Job: cut through a wire's insulation and hold its copper, connecting it to a circuit board. Eight per jack, so 16,000,000 a year. Datum: the board's top face on the blade's centre line, z up.

- Board: 1.6 thick, plated hole 1.1. No solder here. Free depth below it to z = -3.0, where a plastic floor lies under some of the tails.
- Plastic block pushed over it from above: a roof at z = 1.35 with an opening 2.9 x 0.5 up to z = 2.2, then a pocket at least 3.2 x 0.7 that widens upward. Below the roof there is 3.98 of width. Free height to z = 10.7.
- Wire: solid, 0.40 to 0.64 copper, 1.0 over insulation, crossing at 45 degrees and stopping on a floor at z = 6.25.

A punch-down tool may put its full 100 N on the blade. It carries 1.5 A in dry air, and the joint must stay tight for years. The block should stay on the blade once it's pushed home.

A flat stamping does it: phosphor bronze 0.4 thick, cut in a progressive die, then tinned over nickel. The 0.34 slit is narrower than the thinnest copper and still 0.85 of the thickness, so the punch survives. A V 2.1 wide at the top centres the wire and cuts the insulation.

An oval relief 1 mm wide at the foot of the slit lengthens the two tines, so they stay sprung. The thickest wire opens each by 0.15 and leaves a set, so a thinner one shouldn't follow it.

The tail is an eye 1.16 wide that closes in the 1.1 hole. Shoulders 3.8 wide sit just under the block's roof, and small barbs 3.0 across bite in its 2.9 opening. The flat feet under the shoulders pass the punch to the board: 100/(2·0.55·0.4), about 230 MPa, which laminate takes flatwise.

The part in CadQuery (millimetres):

```python
"""IDC blade."""

import cadquery as cq

BLADE_T = 0.4
SLIT = 0.34
BLADE_HALF = [(0, -2.9), (0.2, -2.7), (0.46, -2.2), (0.58, -1.2), (0.58, -0.7), (0.5, 0),  # the press-fit eye is widest at mid-board
              (1.1, 0), (1.9, 0.5), (1.9, 1.3), (1.4, 1.3), (1.4, 1.5), (1.5, 1.6), (1.4, 1.9), (1.4, 8.2), (1.05, 9.7), (0, 8.6)]
RELIEF_W, RELIEF_Z, EYE_W, EYE_Z = 1, (1.5, 4.1), 0.34, (-2.1, 0.3)


def mirrored(half, centre=0):
    """The whole of a symmetric outline."""
    return [(centre + u, v) for u, v in half] + [(centre - u, v) for u, v in half[::-1] if u]


blade = cq.Workplane("XZ").polyline(mirrored(BLADE_HALF)).close().extrude(BLADE_T / 2, both=True)
for width, (low, high) in ((RELIEF_W, RELIEF_Z), (EYE_W, EYE_Z), (SLIT, (RELIEF_Z[0] + RELIEF_W, BLADE_HALF[-2][1]))):
    slot = cq.Workplane("XZ").center(0, (low + high) / 2).slot2D(high - low, width, 90).extrude(BLADE_T, both=True)
    blade = blade.cut(slot)

result = blade
```
